At the outer end of a steel suspension arm sits a spherical bearing, 26 in outer diameter and 9 wide, and this part houses it. The arm is a 6 mm plate that ends in an open saddle of 34 mm diameter, which takes the part over a third of its round; the bearing's centre lies in the plate's mid-plane. The wheel carrier's flat underside is 12 above that centre, and the arm swings up to 13 degrees against it. The bearing pulls sideways with up to 1.2 kN, while the strut takes the vertical load. A worn bearing must come out with hand tools and a press. It lives in road spray; 800 a year.

Welding to a steel arm asks for weldable steel, so this is a ring turned from S355, 34 across to fit the plate's saddle.

The bearing sits between a shoulder 1.5 deep on the radius and a spiral retaining ring, and presses out once the spiral ring is off. The shoulder is below and the spiral ring above, in the groove of a 26 mm circlip. An ordinary circlip would foul the ball: its lugs reach up to 4.7 in from the groove's floor, to 8.9 from the axis, and at the bearing's face the 22 mm ball still has a radius of 10.0. The spiral ring has no lugs. It is 1.2 thick and at most 3 wide on the radius, so it stays 10.6 from the axis, 0.6 clear of the ball; a screwdriver prises it out. The seat is 25.97, so the bearing is 0.03 tight, and 4 mm of wall surrounds it. The side load of 1.2 kN over 26 x 9 is only 5 MPa.

Height is scarce above. The ring ends 7.6 over the centre, which leaves 1.8 of land beyond the groove. At 13 degrees its rim rises to 7.4 + 3.7 = 11.1, just under the carrier's 12.

Weld heat would pull a finished seat oval. So the lathe leaves the bore under size, and it is bored in the welded arm.

The part in build123d (millimetres):

```python
"""Arm boss. Houses the lower ball joint between a shoulder and a spiral retaining ring; bored after welding."""

import math
from collections import namedtuple
from build123d import *

BOSS_D = 34
BOSS_Z = (-6, 7.6)
Spherical = namedtuple("Spherical", "d outside width ball height")
ARM_JOINT, JOINT_TIGHT = Spherical(12, 26, 9, 22, 24), 0.03  # GE 12 FW with cone spacers
RING_GROOVE = (27.2, 1.3)  # as DIN 472 for a bore of 26, but for a spiral ring: a circlip's lugs would foul the ball


def outline(*points):
    """A sketch through (u, v) corners; a third number rounds that corner."""
    corners = []
    for before, here, after in zip(points[-1:] + points, points, points[1:] + points[:1]):
        p = Vector(here[:2])
        if len(here) > 2 and here[2]:
            a, b = (Vector(before[:2]) - p).normalized(), (Vector(after[:2]) - p).normalized()
            half = math.radians(a.get_angle(b)) / 2
            reach, rise = here[2] / math.tan(half), here[2] / math.sin(half) - here[2]
            corners.append((p + a * reach, p + (a + b).normalized() * rise, p + b * reach))
        else:
            corners.append((p,))
    edges = []
    for corner, following in zip(corners, corners[1:] + corners[:1]):
        if len(corner) == 3:
            edges.append(Edge.make_three_point_arc(*corner))
        if (following[0] - corner[-1]).length > 1e-6:
            edges.append(Edge.make_line(corner[-1], following[0]))
    face = Face(Wire(edges))
    return face if face.normal_at().Z > 0 else -face


def half_section(*points):
    """The (radius, z) section of a round piece."""
    return Plane.XZ * outline(*points)


def ring(inside, outside, low, high):
    """The section of a plain ring between two diameters and two heights."""
    return half_section((inside / 2, low), (outside / 2, low), (outside / 2, high), (inside / 2, high))


(low, high), r, seat, face, groove = BOSS_Z, BOSS_D / 2, (ARM_JOINT.outside - JOINT_TIGHT) / 2, ARM_JOINT.width / 2, RING_GROOVE[0] / 2
with BuildPart() as part:
    revolve(half_section((seat - 1.5, low), (r - 0.5, low), (r, low + 0.5), (r, high - 0.5), (r - 0.5, high), (seat + 0.4, high), (seat, high - 0.4), (seat, -face), (seat - 1.5, -face)), Axis.Z)
    revolve(ring(0, 2 * groove, face, face + RING_GROOVE[1]), Axis.Z, mode=Mode.SUBTRACT)

result = part.part
```
